This wall closes the front of an orchard carrier's electrics box and backs the braces of the front suspension tower. We need 50 a year. Datum: centre line (x, left positive) and ground (z).

- Side panels: inner faces at x ±588 down to z 359, then sloping in to ±401 at z 252; inside bend radius 3.
- Cross member above: underside at z 546.
- Two rails, 40 wide and 60 high, run through at x ±298, z 486 to 546. The wall is offered up from below.
- Box floor: z 250 to 253, butting on the rear face.
- On the front face: a 160 wide brace channel at x −150, its floor at z 270, and a 40 square tube at x 232, z 310.
- Cable grommets for 25 mm holes: x 130, −130 and −180, z 500.
- Threaded sockets: M32 at x ±65, z 400; M16 at x −280, z 423.

The braces share up to 2.3 kN along the carrier. Expect rain and mud.

The wall is flat and full of holes, so I laser-cut it from 2 mm S235, weld it in and paint it with the body. The outline follows the side panels' inner faces for a short seam, and its knee corners have a 4 mm radius to clear the 3 mm bend.

The rails pass through two notches, open at the top so that the wall can come up from below. Each is 40.6 wide, which leaves 0.3 mm a side for fitting. The notch floor meets the rail's underside at z 486.

A 2 mm sheet is weak against a push on its middle. The channel's floor, however, meets it only 17 mm above the box floor, which carries most of that push on as a plate on edge.

The socket holes are 32.3 and 16.3 mm, 0.3 over their threads. The grommet holes are 25. All are cut with the outline, so they need no drilling.

The model, in CadQuery:

```python
"""Front belly wall, drawn flat: x runs to the carrier's left from its centre line, y is the height above the ground, and z looks forward from the middle of the sheet."""

import math
import cadquery as cq

SHEET = 2
BEND = 3  # inside bend radius of the side panels
HALF = 590
HALF_BELLY = 402
Z_FLOOR = 588
Z_KNEE = 358
Z_BELLY = 250
INNER = HALF - SHEET
SIDES = (1, -1)  # left, right
PLAY = 0.3  # what a socket's hole is wider than its thread
TUBE = 40
RAIL_HIGH = 60
RAIL_X = 298
Z_FRAME = Z_FLOOR - SHEET - TUBE / 2
Z_UNDER = Z_FRAME - TUBE / 2
Z_RAIL_FOOT = Z_UNDER - RAIL_HIGH
CRANK_X = -150
GROMMET_HOLE = 25
Z_HARNESS, LANES = 500, (130, -130, -180)  # computer, stop board and tail harness, above the towers
FRONT_LEAD = (65, 400)
SERVO_LEAD = (CRANK_X - 130, 423)
NOSE_GROMMETS = [(x, Z_HARNESS) for x in LANES]
FRONT_SOCKETS = [(s * FRONT_LEAD[0], FRONT_LEAD[1]) for s in SIDES]
WHEEL_SOCKET, SERVO_SOCKET = 32, 16  # their threads


def mirrored(half):
    """A whole outline from its half at +x."""
    return [*half, *((-x, y) for x, y in half[::-1] if x)]


lift = SHEET * math.hypot(1, (Z_KNEE - Z_BELLY) / (HALF - HALF_BELLY))
notch = (RAIL_X + TUBE / 2 + 0.3, RAIL_X - TUBE / 2 - 0.3)
half = [(HALF_BELLY - 1, Z_BELLY), (HALF_BELLY - 1, Z_BELLY + lift - 0.5), (INNER, Z_KNEE + lift - 1), (INNER, Z_UNDER), (notch[0], Z_UNDER),
        (notch[0], Z_RAIL_FOOT), (notch[1], Z_RAIL_FOOT), (notch[1], Z_UNDER)]

wall = (
    cq.Workplane("XY")
    .polyline(mirrored(half))
    .close()
    .extrude(SHEET / 2, both=True)
    # the two knee corners
    .edges("|Z")
    .edges("<X or >X")
    .edges("<Y")
    .fillet(BEND + 1)
)

result = (
    wall.faces(">Z")
    .workplane(origin=(0, 0, 0))
    .pushPoints(NOSE_GROMMETS)
    .hole(GROMMET_HOLE)
    .pushPoints(FRONT_SOCKETS)
    .hole(WHEEL_SOCKET + PLAY)
    .pushPoints([SERVO_LEAD])
    .hole(SERVO_SOCKET + PLAY)
)
```
